A suspension arm on a pallet vehicle swings 3° each way about this pin, under a radial load of 4.3 kN, which can act up to 37 mm outboard of the middle between its supports. The pin passes through reamed 25 mm holes in two steel cheeks, whose outer faces are 110.4 apart and inner faces 81.6, and through two bronze bushes of 25.04 bore, each 25 long and starting 0.3 inside a cheek. It must neither turn nor creep out, for which the outer cheek offers an M6 thread 19 above the axis; 50 mm beyond that cheek is free on the vehicle, but the pin goes in and out on the bench, with the cheeks unscrewed from the chassis. 400 pins are needed a year.

Motion has to take place in the bronze, not in the cheeks, so the pin must be locked. A head 50 across and 6 thick carries one 6.6 mm hole, 19 off the axis. A single M6 screw through it stops both turning and creeping, and comes out from the open side.

The shank is 24.96, which slides into the reamed holes by hand. It is 112.4 long under the head, so its 1.5 mm lead chamfer lies beyond the far cheek and the full diameter bears there.

Strength is ample. The bushes' middles are 56 apart, so with the load 37 outboard the outer one bears 4.3 x 65/56 = 5 kN. That acts 12.8 from the cheek's inner face and gives about 42 MPa in the pin. The bush sees 5000/(25 x 25) = 8 MPa.

C45 bar is turned and parted off, the head is drilled, and the pin is blackened, which adds no thickness to the fit.

The part in OpenSCAD (millimetres):

```openscad
// Pivot pin. A screw through its head holds it in and keeps it from turning.

$fn = 96;

PLATE_16 = 15.88;
CLEARANCE_6 = 6.6;  // ISO 273 medium
EDGE = 0.5;  // chamfer on turned pieces
PIN_D = 25;
PIN_PLAY = 0.04;
PIN_HEAD = [50, 6];
PIN_SCREW = 19;
BOSS_L = 74;
PIVOT_FLANGE = [39, 3.5];
END_PLAY = 0.3;
CHEEK_GAP = BOSS_L + 2 * (PIVOT_FLANGE[1] + END_PLAY);
CHEEK_STOCK = 1.5;
CHEEK_IN = CHEEK_GAP / 2 - CHEEK_STOCK;  // from the fork's middle to a cheek's inner face, as cut
eps = 0.01;

// A solid of revolution about z from its (radius, z) corners.
module turned(profile) {
    rotate_extrude()
        polygon(profile);
}

PIN_L = 2 * (CHEEK_IN + PLATE_16) + 2;
PIN_R = (PIN_D - PIN_PLAY) / 2;
PIN_PROFILE = [
    [0, -PIN_L],
    [PIN_R - 1.5, -PIN_L],
    [PIN_R, 1.5 - PIN_L],
    [PIN_R, 0],
    [PIN_HEAD[0] / 2 - EDGE, 0],
    [PIN_HEAD[0] / 2, EDGE],
    [PIN_HEAD[0] / 2, PIN_HEAD[1] - EDGE],
    [PIN_HEAD[0] / 2 - EDGE, PIN_HEAD[1]],
    [0, PIN_HEAD[1]]
];

module pin() {
    difference() {
        turned(PIN_PROFILE);
        translate([0, PIN_SCREW, -eps])
            cylinder(h = PIN_HEAD[1] + 2 * eps, d = CLEARANCE_6);
    }
}

pin();
```
